When the tail of a row-straddling paddy robot sinks in soft mud, this part must slow it with at least 4 N of lift. Positions are from the robot's centre plane, the rear faces of its legs and the ground. A metal plate to carry it lies 140 mm up, 50 to 82 mm from the centre plane, and reaches 98 mm behind the legs. On the inner leg's rear face a screw head stands 3.1 mm proud, 60 mm from the centre plane and 94 mm up. Rice passes inside 40 mm from the centre plane. A bladed rotor of 60 mm radius turns 103 to 115 mm out, on an axis 9.5 mm ahead of the legs' rear faces. Stay within 125 mm of the centre plane, 130 mm behind the legs and at least 50 mm above the ground. Ten are made yearly.

Lift of 4 N needs 0.41 litre under water. A closed-cell foam block gives it without a skin that could leak, and ten a year can be milled from board without a mould.

The rotor decides the plan. Its blades reach 50.5 mm behind the legs, so up to there the float is a neck only 40 mm wide, 21 mm clear of the blades' plane. Behind the rotor it widens to 72 mm, where volume is free. Its inner side stays straight, 42 mm from the centre plane, so that plants slide along it.

With a height of 84 mm it holds about 0.48 litre and lifts 4.7 N. Upright corners have 14 mm radii and the bottom edge 12 mm, so that it slides over mud and leaves. The flat top is glued under the plate.

CAD program (CadQuery, mm):

```python
"""Rear float left. x = 0 is the robot's centre plane. y points to the rear, with the legs' rear faces at y = 197.8.
z = 0 is the float's underside, 56 mm above the ground."""

import cadquery as cq

LENGTH = 558
REAR_FLOAT_Z = (56, 140)
FLOAT_ROUND = 12
NOSE_Y = -242
TAIL_Y = NOSE_Y + LENGTH
REAR_FLOAT = [(42, 202), (82, 202), (82, 254), (114, 288), (114, TAIL_Y), (42, TAIL_Y)]
FLOAT_CORNER = (40, 18, 18, 40), 14


def make_rear_float_left():
    return (
        cq.Workplane("XY")
        .polyline(REAR_FLOAT)
        .close()
        .extrude(REAR_FLOAT_Z[1] - REAR_FLOAT_Z[0])
        .edges("|Z")
        .fillet(FLOAT_CORNER[1])
        .faces("<Z")
        .edges()
        .fillet(FLOAT_ROUND)
    )


result = make_rear_float_left()
```
